A valve's solenoid coil, already wired and set in its steel can, has to be sealed and given a connector face. Distances run outward from the valve body's end face.

- Can: 63 mm outside and 58 inside, with its bottom at 71 mm. A notch 26.5 mm wide runs 33 mm in from the rim.
- Inside are a wound, taped bobbin 56 mm across, from 5.6 to 69 mm, and a steel ring 55 mm across behind it.
- A steel washer 60 mm across, from 1.6 to 5.6 mm, lies between the bobbin and the body. The can is bored out to 60 mm for it, as far as 5.6 mm, and the rim clamps it on the shoulder there. The earth terminal is staked in its edge.
- A terminal carrier, 23.5 mm square, stands in the notch, centred at 19.5 mm. Its flat top is 41.2 mm from the axis. Bare soldered wires lie under it.
- A plug to EN 175301-803 form A seats its gasket 41.5 mm from the axis.
- The can's steel rim must touch the body. Within it, a 52 x 2 O-ring lies in a 1.6 mm gap.
- IP65 with the plug fitted; up to 35 W of heat in air at 40 °C.
- 100,000 a year.

Water must not reach the winding, and heat must leave it. One shot of PA6-GF30, injected into the assembled coil, does both: it covers the soldered wires and replaces the air between winding and can with 1 mm of plastic.

- **Connector base:** 30 mm square, so it overlaps the notch by 1.75 mm on each side. It leaves a rim 3.25 mm wide round the carrier. The rim stands 0.3 mm above the carrier, so the plug's gasket presses on unbroken plastic outside the joint.
- **Notch:** filled flush with the can's 63 mm outside.
- **Body end:** the plastic stops 0.15 mm short of the can's rim, so steel meets the body and the nut's clamping force does not rest on plastic. A lining of 56 mm bore surrounds the face O-ring and keeps it in place.
- **Moulding:** the base widens downward by 0.6 degrees a side to leave the mould. Its top edges are rounded by 0.4 mm.

The model, in CadQuery:

```python
"""Encapsulation. One shot forms the connector base, closes the can's notch, fills the can round the winding and lines its rim round the face O-ring."""

from math import radians, tan
import cadquery as cq

BREAK = 0.5  # rounds the corners of the carrier and its pocket, and sets the stakes in from the washer's edge
CAN_D, CAN_L, CAN_R = 63, 73.5, 4
CAN_LIP, CAN_LIP_L = 0.6, 2.5  # the rim is rolled in
CAN_T = 2.5
SEAL_GAP = 1.6  # room of the O-ring between coil and body
SET_BACK = 0.15  # of the plastic and its gate mark, so that the can's steel rim bears on the body
FLUX_D, FLUX_T, LIP_GRIP = 60, 4, 0.9  # the rim clamps the flux washer on a shoulder, which also earths the can
FOOT_Y, STAKE_LAP, STAKE_PITCH = 28.4, 0.6, 9.5  # the earth terminal is staked in a notch of the washer
FLUX_RING_D, FLUX_RING_T = CAN_D - 2 * CAN_R, 2  # doubles the can's bottom, where the flux enters the tube
BOBBIN_Z = SEAL_GAP + FLUX_T
BOBBIN_L = CAN_L - CAN_T - FLUX_RING_T - BOBBIN_Z
BOBBIN_D, MOULD_DRAFT = 56, 0.6
LEAD_CHEEK_T, CHEEK_SLOPE = 3, 1
LEAD_W, LEAD_T, LEAD_TOP, START_Y, FINISH_Y = 1, 0.8, 33, 15, 23  # the start lead's slot runs down to the barrel, the other only to the top layers
LEDGE_FROM, PEG_PITCH, PEG_Z, LUG_D, LUG_H = 6.4, 19.6, 1.8, 4, 4.5  # the carrier's seat on the cheek
NOTCH_W = 26.5
NOTCH_L, NOTCH_R = 33, 1.5
BASE_W, BASE_H, BASE_R, BASE_EDGE, BASE_TOP, BASE_Z = 30, 14, 2.5, 0.4, 41.5, 19.5
CARRIER_W, CARRIER_SUNK = 23.5, 0.3
CARRIER_T, CHANNEL_W, CHANNEL_PITCH, WINDOW_W = 3, 2, 13, 5.5  # the wire is soldered on through the window
BOSS_D, BOSS_H = 8, 0.8
BLADE_PITCH, BLADE_T, BLADE_BEND = 18, 0.8, 0.65
POWER_W = 5.2
TAIL_W, TAIL_END = POWER_W - 2 * (BLADE_T + BLADE_BEND), -12
EARTH_W = 6.3
MOAT_L = 8.5
FOOT_L = 9
LEDGE_Y, LEAD_X = BASE_TOP + TAIL_END, (BLADE_PITCH - BLADE_T - LEAD_W) / 2
INSERT_L = 10
BASE_FACE = cq.Plane(origin=(0, BASE_TOP, BASE_Z), xDir=(0, 0, 1), normal=(0, 1, 0))


def lean(height, angle):
    return height * tan(radians(angle))


def turned(*profile):
    """Revolves a closed profile of (diameter, z) about the z axis."""
    points = [(d / 2, z) for d, z in profile]
    return cq.Workplane("XZ").polyline(points).close().revolve(360, (0, 0, 0), (0, 1, 0))


def rod(d, z0, z1):
    return cq.Workplane(origin=(0, 0, z0)).circle(d / 2).extrude(z1 - z0)


def drafted(plane, width, height, at, length, radius=0):
    """A block along the plane's normal that widens with the mould's draft."""
    x, y, z = at
    ends = []
    for end_z, grow in ((z, 0), (z + length, lean(abs(length), MOULD_DRAFT))):
        end = cq.Sketch().rect(width + 2 * grow, height + 2 * grow)
        if radius:
            end = end.vertices().fillet(radius + grow)
        ends.append(end.moved(cq.Location((x, y, end_z))))
    return cq.Workplane(plane).placeSketch(*ends).loft(ruled=True)


def make_can():
    """The can's wall and rolled rim."""
    notch = (
        cq.Workplane()
        .box(NOTCH_W, CAN_D, 2 * NOTCH_L, centered=(True, False, True))
        .edges("|Y")
        .fillet(NOTCH_R)
    )
    inner = CAN_D - 2 * CAN_T
    return turned(
        (FLUX_D - 2 * LIP_GRIP, 0), (CAN_D, 0), (CAN_D, CAN_L - CAN_R), (inner, CAN_L - CAN_R),
        (inner, BOBBIN_Z), (FLUX_D, BOBBIN_Z), (FLUX_D, SEAL_GAP),
    ).cut(notch)


def make_flux_washer():
    washer = rod(FLUX_D, SEAL_GAP, BOBBIN_Z)
    for width, height in ((EARTH_W, BLADE_T), (EARTH_W - 2 * STAKE_LAP, FLUX_T)):
        washer = washer.cut(
            cq.Workplane(origin=(0, FOOT_Y, SEAL_GAP)).box(width, height, FLUX_T, centered=(True, False, False))
        )
    stakes = (
        cq.Workplane(origin=(0, FLUX_D / 2 - BREAK, SEAL_GAP))
        .rarray(STAKE_PITCH, 1, 2, 1)
        .circle(STAKE_LAP)
        .extrude(FLUX_T)
    )
    return washer.cut(stakes)


def lead_slots():
    z = BOBBIN_Z + LEAD_CHEEK_T - LEAD_T + (LEAD_T + CHEEK_SLOPE) / 2
    start, finish = [
        drafted("XZ", LEAD_W, LEAD_T + CHEEK_SLOPE, (x, z, -low), low - LEDGE_Y)
        for x, low in ((LEAD_X, START_Y), (-LEAD_X, FINISH_Y))
    ]
    return start.union(finish)


def make_ledges():
    """The bobbin's ledges, which carry the terminals."""
    ledge = cq.Workplane(origin=(LEDGE_FROM, FINISH_Y, BOBBIN_Z)).box(
        (PEG_PITCH + LUG_D) / 2 - LEDGE_FROM, LEDGE_Y - FINISH_Y, LEAD_CHEEK_T, centered=False
    )
    return ledge.mirror("YZ", union=True).cut(lead_slots())


def make_leads():
    """The taped ends of the wire: up their slots in the cheek, over the cover tape and onto the terminals' tails."""
    low, tail, over = BOBBIN_Z + LEAD_CHEEK_T, BASE_Z + LEAD_T / 2, BOBBIN_D / 2
    leads = lead_slots().intersect(cq.Workplane().box(CAN_D, 2 * (over + LEAD_T), 2 * CAN_L))
    for x in (LEAD_X, -LEAD_X):
        leads = leads.union(
            cq.Workplane("YZ", origin=(x, 0, 0))
            .polyline([(over, low), (over + LEAD_T, low), (over + LEAD_T, tail - LEAD_T), (LEAD_TOP, tail - LEAD_T),
                       (LEAD_TOP, tail), (over, tail)])
            .close()
            .extrude(LEAD_W / 2, both=True)
        )
    return leads


def make_power_tails():
    return (
        cq.Workplane(origin=(0, LEDGE_Y, BASE_Z))
        .rarray(BLADE_PITCH, 1, 2, 1)
        .box(BLADE_T, -TAIL_END, TAIL_W, centered=(True, False, True))
    )


def make_earth_terminal():
    """Up to the top of the base; the foot is bent toward the valve body, and lies in the notch of the flux washer."""
    top = BASE_Z - (BLADE_PITCH - BLADE_T) / 2
    heel, instep = (FOOT_Y, top), (FOOT_Y + BLADE_T, top - BLADE_T)
    return (
        cq.Workplane("YZ")
        .polyline([heel, (BASE_TOP, top), (BASE_TOP, top - BLADE_T), instep,
                   (FOOT_Y + BLADE_T, top - FOOT_L), (FOOT_Y, top - FOOT_L)])
        .close()
        .extrude(EARTH_W / 2, both=True)
        .edges("|X")
        .edges(cq.selectors.NearestToPointSelector((0, *instep)))
        .fillet(BLADE_BEND)
        .edges("|X")
        .edges(cq.selectors.NearestToPointSelector((0, *heel)))
        .fillet(BLADE_BEND + BLADE_T)
    )


def make_carrier():
    """Holds the terminals. It stands on the bobbin's pegs and ledges, clear of the winding."""
    carrier = drafted(BASE_FACE, CARRIER_W, CARRIER_W, (0, 0, -CARRIER_SUNK), TAIL_END + CARRIER_SUNK, BREAK)
    for x, width, height in (
        (0, WINDOW_W, BASE_W),
        (-CHANNEL_PITCH / 2, CHANNEL_W, BASE_W),
        (CHANNEL_PITCH / 2, CHANNEL_W, BASE_W),
        (-CHANNEL_PITCH / 2 - BASE_W / 4, BASE_W / 2, MOAT_L),
    ):
        carrier = carrier.cut(drafted(BASE_FACE, width, height, (x, 0, -CARRIER_T), -BASE_TOP / 2))
    for s in (-1, 1):
        lug = cq.Solid.makeCone(
            LUG_D / 2, LUG_D / 2 - lean(LUG_H, MOULD_DRAFT), LUG_H,
            cq.Vector(s * PEG_PITCH / 2, LEDGE_Y, BOBBIN_Z + PEG_Z), cq.Vector(0, 1, 0),
        )
        carrier = carrier.union(cq.Workplane(obj=lug))
    boss = cq.Solid.makeCone(
        BOSS_D / 2, (BOSS_D - lean(INSERT_L, 2 * MOULD_DRAFT)) / 2, INSERT_L - BOSS_H - CARRIER_T,
        cq.Vector(0, BASE_TOP - CARRIER_T, BASE_Z), cq.Vector(0, -1, 0),
    )
    return carrier.union(cq.Workplane(obj=boss))


closure = turned(
    (0, 0), (CAN_D - 2 * CAN_LIP, 0), (CAN_D, CAN_LIP_L), (CAN_D, NOTCH_L), (0, NOTCH_L)
).intersect(cq.Workplane().box(NOTCH_W, CAN_D, CAN_L, centered=(True, False, False)))
filling = rod(CAN_D - 2 * CAN_T, BOBBIN_Z, CAN_L - CAN_T).faces(">Z").edges().fillet(CAN_R - CAN_T)
base = drafted(BASE_FACE, BASE_W, BASE_W, (0, 0, 0), -BASE_H, BASE_R).faces(">Y").edges().fillet(BASE_EDGE)
pocket = cq.Workplane(BASE_FACE).rect(CARRIER_W, CARRIER_W).extrude(-CARRIER_T).edges("|Y").fillet(BREAK)

shot = (
    closure.union(filling)
    .union(base)
    .union(rod(FLUX_D, 0, SEAL_GAP))
    .cut(rod(2 * CAN_D, -SET_BACK, SET_BACK))
    .cut(pocket)
    .cut(rod(BOBBIN_D, 0, BOBBIN_Z + BOBBIN_L))
    .cut(rod(FLUX_RING_D, 0, CAN_L))
)
for piece in (make_can(), make_flux_washer(), make_ledges(), make_leads(), make_carrier(), make_power_tails(), make_earth_terminal()):
    shot = shot.cut(piece)

result = shot
```
